The lower half of a stirring shaft: it holds the blade in the medium and hangs from a spindle above. Heights are from the blade's foot. The blade is a flat plate, 4 mm thick and 19 mm high, centred on the shaft, and must be fixed with no crevice.

The shaft slides in a reamed 9.55 mm bore in the spindle, from 187.5 to 228 mm, and also passes up through it when the paddle is raised. A 9.5 mm drive rod continues it upward. It ends in a pilot, 7 mm across and 4 long, and an M6 stud that reaches 14 mm from the shoulder. The joint between the two should lie inside the spindle's bore, with both of them guided. It is undone by hand. Torque is 0.05 N m, 2.4 in a jam. Media are as strong as 0.1 M hydrochloric acid at 37 °C. 1,440 a year.

Acid at 37 °C calls for stainless 316. Ground bar of 9.5 mm already has the sliding fit in the 9.55 mm bore, so the outside needs no turning.

At 212 mm long, the shaft reaches 24.5 mm into the spindle's bore and leaves 16 mm of it to guide the rod. The joint is then out of the medium. The top is reamed 7 mm wide and 5 deep for the pilot, which keeps the two in line, and tapped M6 below that, to 16 mm from the end, so the stud never bottoms. Round the pilot the wall is 1.25 mm. A jam at 2.4 N m puts 20 MPa of shear there.

At the foot a slit 4.1 mm wide and 19 mm high takes the blade at its full height. The blade is welded in and the seam polished, which closes the gap. The slit centres the blade's thickness on the shaft, but it is open at both sides and lets the blade slide through, so a jig must centre the blade's width before welding.

The model, in CadQuery:

```python
"""Paddle shaft."""

import cadquery as cq

BLADE_H = 19
BLADE_T = 4
SHAFT_D = 9.5
SHAFT_L = 212
ROD_STUB = 14
PILOT_D = 7
PILOT_L = 4
THREAD_D = 6
PITCH = 1.0

shaft = (
    cq.Workplane("XY")
    .circle(SHAFT_D / 2)
    .extrude(SHAFT_L)
    .faces(">Z")
    .chamfer(0.3)
)

# A blind thread, with its tap drill run on three pitches
core = THREAD_D - PITCH
depth = ROD_STUB + 2
bore = depth + 3 * PITCH
thread = (
    cq.Workplane("XZ", origin=(0, 0, SHAFT_L))
    .polyline([
        (0, 0),
        (THREAD_D / 2, 0),
        (THREAD_D / 2, -depth),
        (core / 2, -depth),
        (core / 2, -bore),
        (0, -bore - 0.3 * core),
    ])
    .close()
    .revolve(360, (0, 0, 0), (0, 1, 0))
)
pilot = (
    cq.Workplane("XY", origin=(0, 0, SHAFT_L))
    .circle(PILOT_D / 2)
    .extrude(-(PILOT_L + 1))
)
slot = cq.Workplane("XY").box(
    2 * SHAFT_D, BLADE_T + 0.1, BLADE_H, centered=(True, True, False)
)

result = shaft.cut(thread).cut(pilot).cut(slot)
```
